This part closes the top of a hanging robot's hollow column and takes its supplies through a gantry opening of 220 mm. We need 200 a year. Datum: the column's axis and the seat.

- Seat: a recess of 190.2 mm round a 150 mm throat, with four M6 threads on a 166 circle at 45 degrees. An earth screw stands on it at (0, 82), 7 high.
- On top, power connector at (-9, 0): opening 35 × 65, M4 on 32 × 83. Signal connector at (57, 0): opening 22 × 57, M3 on 17.5 × 70.
- Air at (-65, -20): a G1/4 elbow above and a straight G1/4 fitting below, each with 8 mm of thread.
- Two M6 standoffs at (-9, ±56) bear 22 above the seat and carry a socket plate.

Cable loops need the room inside. The top may be 100 above the seat. Dust and splashes must stay out. Loads are plugging by hand and the weight of the leads.

The shape is a deep cup with bosses inside. Cut from solid, a 190 × 80 mm blank of 6 kg would mostly become chips, so I sand cast it in A356 over one core, then turn the outside and mill the top.

It is 190 across and 80 high, with a 7 mm wall and 2 degrees of draft inside. The lid is 12 thick: the M4 holes end about 10 deep, so they stay blind and let no water in.

An O-ring groove in the foot, 182 in mean diameter, seals the seat. The four screws stand inside that ring, so each needs a seal under its head. Their heads sit 32 deep in bosses. The air boss is 20 deep, which leaves 4 mm between the two fittings. Two long bosses come down to 22 above the seat for the standoffs. The edges of the connector openings are broken by 0.5, above and below: the cables pass the lower ones too, on the underside of the lid, and left sharp these could cut into their sheaths. The lower ones are broken by hand, with a deburring tool from the open foot: the underside stays as cast, and its height can be out by more than 0.5, so a cutter at a set height could miss them.

The part in FreeCAD (millimetres):

```python
"""Turret."""

import math
import FreeCAD as App
import Part
from FreeCAD import Vector

G18, G14 = 9.73, 13.16  # ISO 228 pipe threads
THREADS = {3: (0.5, 2.5), 4: (0.7, 3.3), 5: (0.8, 4.2), 6: (1, 5), 8: (1.25, 6.8), 12: (1.75, 10.2), 25: (1.5, 23.5), 32: (1.5, 30.5), G18: (0.907, 8.8), G14: (1.337, 11.8)}
CLEAR = {3: 3.4, 4: 4.5, 5: 5.5, 6: 6.6}
LEAD_IN = 0.5
EDGE_BREAK = 0.5  # on cut edges that a hand or a cable meets
COLUMN_RING = dict(bore=180, cord=2, wide=2.7, deep=1.5)  # O-rings in face grooves, ISO 3601: a ring of 175 is stretched on the inner wall, and so stays in overhead
CAST_R, CAST_DRAFT = 5, 2
TURRET_D, TURRET_H, TURRET_EDGE = 190, 80, 4
TURRET_WALL, TURRET_LID, TURRET_BOSS, TURRET_PCD, TURRET_SINK, TURRET_SINK_D = 7, 12, 20, 166, 32, 11.5
AIR_AT, AIR_BOSS_D, AIR_BOSS_H = (-65, -20), 26, 20
POWER_PLUG = dict(x=-9, w=43, l=73, foot=93, base=29, high=99, top=(41, 62), entry=(27, 80), window=(35, 65), screws=(32, 83), m=4, thread=7.5, rows=8)  # size 10B
SIGNAL_PLUG = dict(x=57, w=29.5, l=63, foot=81, base=27, high=90, top=(27, 48), entry=(20, 69), window=(22, 57), screws=(17.5, 70), m=3, thread=7, rows=5)  # size 10A
RACK_Z = 22
RACK_PITCH = 112
RACK_BOSS = 22
WINDOW_CORNER = 4


def polar(radius, angle):
    return radius * math.cos(math.radians(angle)), radius * math.sin(math.radians(angle))


def circle_of(pcd, count, start=45):
    return [polar(pcd / 2, start + k * 360 / count) for k in range(count)]


def grid_of(a, b, at=(0, 0)):
    return [(at[0] + i * a / 2, at[1] + j * b / 2) for i, j in ((1, 1), (-1, 1), (-1, -1), (1, -1))]


def edges_at(shape, z):
    """The edges whose centres lie at height z."""
    return [edge for edge in shape.Edges if abs(edge.CenterOfMass.z - z) < 1e-4]


def drill_depth(size, thread):
    return thread + 3 * THREADS[size][0]


def tapped(size, thread):
    """A blind tapped hole down from z = 0, with the tap drill's run-on and point."""
    core, deep = THREADS[size][1] / 2, drill_depth(size, thread)
    point = core * math.tan(math.radians(20))
    hole = Part.makeCylinder(size / 2, thread, Vector(0, 0, -thread))
    drill = Part.makeCylinder(core, deep - thread, Vector(0, 0, -deep))
    tip = Part.makeCone(0, core, point, Vector(0, 0, -deep - point))
    return hole.multiFuse([drill, tip]).removeSplitter()


def o_ring_groove(size, low):
    middle = size["bore"] + size["cord"]
    outside = Part.makeCylinder((middle + size["wide"]) / 2, size["deep"], Vector(0, 0, low))
    return outside.cut(Part.makeCylinder((middle - size["wide"]) / 2, size["deep"], Vector(0, 0, low)))


def window_of(plug):
    """The opening in the lid for a plug."""
    w, l = plug["window"]
    low = TURRET_H - TURRET_LID
    box = Part.makeBox(w, l, TURRET_LID, Vector(plug["x"] - w / 2, -l / 2, low))
    return box.makeFillet(WINDOW_CORNER, edges_at(box, low + TURRET_LID / 2))


def in_window(edge):
    """Whether an edge lies on the outline of a plug's window."""
    at = edge.Vertexes[0].Point
    return any(abs(at.x - plug["x"]) < plug["window"][0] / 2 + 0.01 and abs(at.y) < plug["window"][1] / 2 + 0.01 for plug in (POWER_PLUG, SIGNAL_PLUG))


TURRET_HOLES = circle_of(TURRET_PCD, 4)
RACK_HOLES = circle_of(RACK_PITCH, 2, 90)
RACK_BOSSES = [(POWER_PLUG["x"] + x, y) for x, y in RACK_HOLES]
THREAD_DEPTH = {"cover": 8.5, "earth": 7.5, "plug": 10, "rack": 12, "mount": 15, "retainer": 8.5, "tie": 16, "motor": 15, "brake": 9.5, "cap": 6, "encoder": 7, "tail": 9, "ball": 18, "boss": 6, "tool": 6, "port": 8}
CAST_LEAN = math.tan(math.radians(CAST_DRAFT))


def turret_room():
    """The hollow of the turret, drafted, round its bosses."""
    roof, slope = TURRET_H - TURRET_LID, CAST_LEAN
    wall = TURRET_D / 2 - TURRET_WALL
    room = Part.makeCone(wall, wall - roof * slope, roof)
    room = room.makeFillet(CAST_R, edges_at(room, roof))
    # the seams of the wall and of its bosses are turned to where they run into each other
    room = room.rotated(Vector(0, 0, 0), Vector(0, 0, 1), 45)
    bosses = []
    for x, y in TURRET_HOLES:
        boss = Part.makeCone(TURRET_BOSS / 2, TURRET_BOSS / 2 + roof * slope, roof)
        boss = boss.rotated(Vector(0, 0, 0), Vector(0, 0, 1), math.degrees(math.atan2(y, x)))
        bosses.append(boss.translated(Vector(x, y, 0)))
    for x, y in RACK_BOSSES:
        bosses.append(Part.makeCone(RACK_BOSS / 2, RACK_BOSS / 2 + (roof - RACK_Z) * slope, roof - RACK_Z, Vector(x, y, RACK_Z)))
    bosses.append(Part.makeCone(AIR_BOSS_D / 2, AIR_BOSS_D / 2 + AIR_BOSS_H * slope, AIR_BOSS_H, Vector(*AIR_AT, TURRET_H - AIR_BOSS_H)))
    return room.cut(bosses)


def make_turret():
    turret = Part.makeCylinder(TURRET_D / 2, TURRET_H)
    turret = turret.makeChamfer(LEAD_IN, edges_at(turret, 0))
    turret = turret.makeFillet(TURRET_EDGE, edges_at(turret, TURRET_H))
    turret = turret.cut(turret_room())
    turret = turret.cut(o_ring_groove(COLUMN_RING, 0))

    holes = []
    for x, y in TURRET_HOLES:
        holes.append(Part.makeCylinder(CLEAR[6] / 2, TURRET_H, Vector(x, y, 0)))
        holes.append(Part.makeCylinder(TURRET_SINK_D / 2, TURRET_SINK, Vector(x, y, TURRET_H - TURRET_SINK)))
    upward = tapped(6, THREAD_DEPTH["rack"]).rotated(Vector(0, 0, 0), Vector(1, 0, 0), 180)
    for x, y in RACK_BOSSES:
        holes.append(upward.translated(Vector(x, y, RACK_Z)))
    for plug in (POWER_PLUG, SIGNAL_PLUG):
        holes.append(window_of(plug))
    turret = turret.cut(holes).removeSplitter()

    mouths = [edge for edge in edges_at(turret, TURRET_H) if edge.Length < TURRET_D]
    turret = turret.makeChamfer(EDGE_BREAK, mouths)
    # the underside of the lid: its openings are broken, the roots of its bosses stay
    roof = [edge for edge in edges_at(turret, TURRET_H - TURRET_LID) if in_window(edge)]
    turret = turret.makeChamfer(EDGE_BREAK, roof)

    holes = [Part.makeCylinder(G14 / 2, AIR_BOSS_H, Vector(*AIR_AT, TURRET_H - AIR_BOSS_H))]
    for plug in (POWER_PLUG, SIGNAL_PLUG):
        screw = tapped(plug["m"], plug["thread"])
        for x, y in grid_of(*plug["screws"], (plug["x"], 0)):
            holes.append(screw.translated(Vector(x, y, TURRET_H)))
    return turret.cut(holes)


result = make_turret()
Part.show(result)
```
